A slide's carriage reaches out through a slot 40 mm wide along its top. Please design the band that keeps chips out of that slot while the carriage runs at 250 mm/s.

It lies on two covers whose magnets reach from 22 to 26 mm either side of the centre line, and they must hold its edges. Inside the carriage it passes between rails 53 mm apart and is lifted 8.8 mm over a hump, through bends of 44.3 mm radius that travel along it. The hump takes up 2.7 mm of extra length.

The end blocks stand 488 mm apart. Each end is clamped by two M3 screws, 5 mm in from the block's face and 31 mm apart. The band is pulled to about 12 N when fitted, and its ends need 1 mm of adjustment either way. Dry air; 1,500 a year.

Magnets must hold it and it must bend at every pass, so I take 301 stainless in spring temper, which cold rolling makes magnetic. At 0.1 mm thick the bends stress it to 190,000 × 0.1 / (2 × 44.3) = 214 MPa, so it springs flat again.

It is 50 mm wide. That covers the slot by 5 mm on each side, lies over 3 of each magnet's 4 mm, and leaves 1.5 mm to each rail.

It is laser-cut flat from coil, with no formed bends, since the hump has to move. Flat length is about 487.7 mm: 485 mm between its ends, which stop 1.5 mm short of each block, plus the hump's 2.7 mm.

The screw holes are slots 3.4 mm wide, open at the ends. They let each end shift 1 mm either way while it is pulled tight.

The part in CadQuery (millimetres):

```python
"""Sealing strip. Flat as made, and drawn as it lies over the hump: the wave is elastic and travels with the carriage.

X starts at the carriage's middle, drawn 309 mm from the face of the block at the -X end, and Z starts 65 mm below the top of the covers.
"""

import math
import cadquery as cq

CLEAR = {2: 2.2, 2.5: 2.9, 3: 3.4, 4: 4.5, 5: 5.5}  # clearance drills
CARRIAGE_X = 309
BASE_L = 488
SIDE_TOP = 65
STRIP_W = 50
STRIP_T, STRIP_RISE, STRIP_FLAT, STRIP_FOOT = 0.1, 8.8, 24, 62.5  # the wave inside the carriage, from its middle
STRIP_ANGLE = 2 * math.degrees(math.atan(STRIP_RISE / (STRIP_FOOT - STRIP_FLAT)))
STRIP_R = (STRIP_FOOT - STRIP_FLAT) / 2 / math.sin(math.radians(STRIP_ANGLE))
STRIP_END, STRIP_SET = 1.5, 1  # short of each block; open slots let each end be set so far either way
CLAMP_L = 10
CLAMP_SCREW_Y = 15.5


def strip_band(above, below, ends):
    """The side view of a band that follows the strip's underside, about the middle of the carriage."""
    start, end = ends
    band = cq.Workplane("XZ").moveTo(start, SIDE_TOP + above)
    band = strip_line(band, above, end)
    band = band.lineTo(end, SIDE_TOP + below)
    return strip_line(band, below, start).close()


def strip_line(band, lift, end):
    """The strip's wave seen from the side, lift above its underside, drawn on from the other end to this one."""
    turn, top, foot = math.radians(STRIP_ANGLE), SIDE_TOP + STRIP_RISE + lift, SIDE_TOP + lift
    knee_x, knee_z = STRIP_FLAT + (STRIP_R + lift) * math.sin(turn), top - (STRIP_R + lift) * (1 - math.cos(turn))
    k = math.copysign(1, end)
    return (
        band.lineTo(-k * STRIP_FOOT, foot)
        .tangentArcPoint((-k * knee_x, knee_z), relative=False)
        .tangentArcPoint((-k * STRIP_FLAT, top), relative=False)
        .lineTo(k * STRIP_FLAT, top)
        .tangentArcPoint((k * knee_x, knee_z), relative=False)
        .tangentArcPoint((k * STRIP_FOOT, foot), relative=False)
        .lineTo(end, foot)
    )


band = strip_band(STRIP_T, 0, (STRIP_END - CARRIAGE_X, BASE_L - STRIP_END - CARRIAGE_X))
slots = (
    cq.Workplane("XY", origin=(0, 0, SIDE_TOP))
    .pushPoints([(x - CARRIAGE_X, side * CLAMP_SCREW_Y) for x in (0, BASE_L) for side in (-1, 1)])
    .slot2D(CLAMP_L + 2 * STRIP_SET + CLEAR[3], CLEAR[3])
    .extrude(STRIP_T)
)

result = band.extrude(STRIP_W / 2, both=True).cut(slots)
```
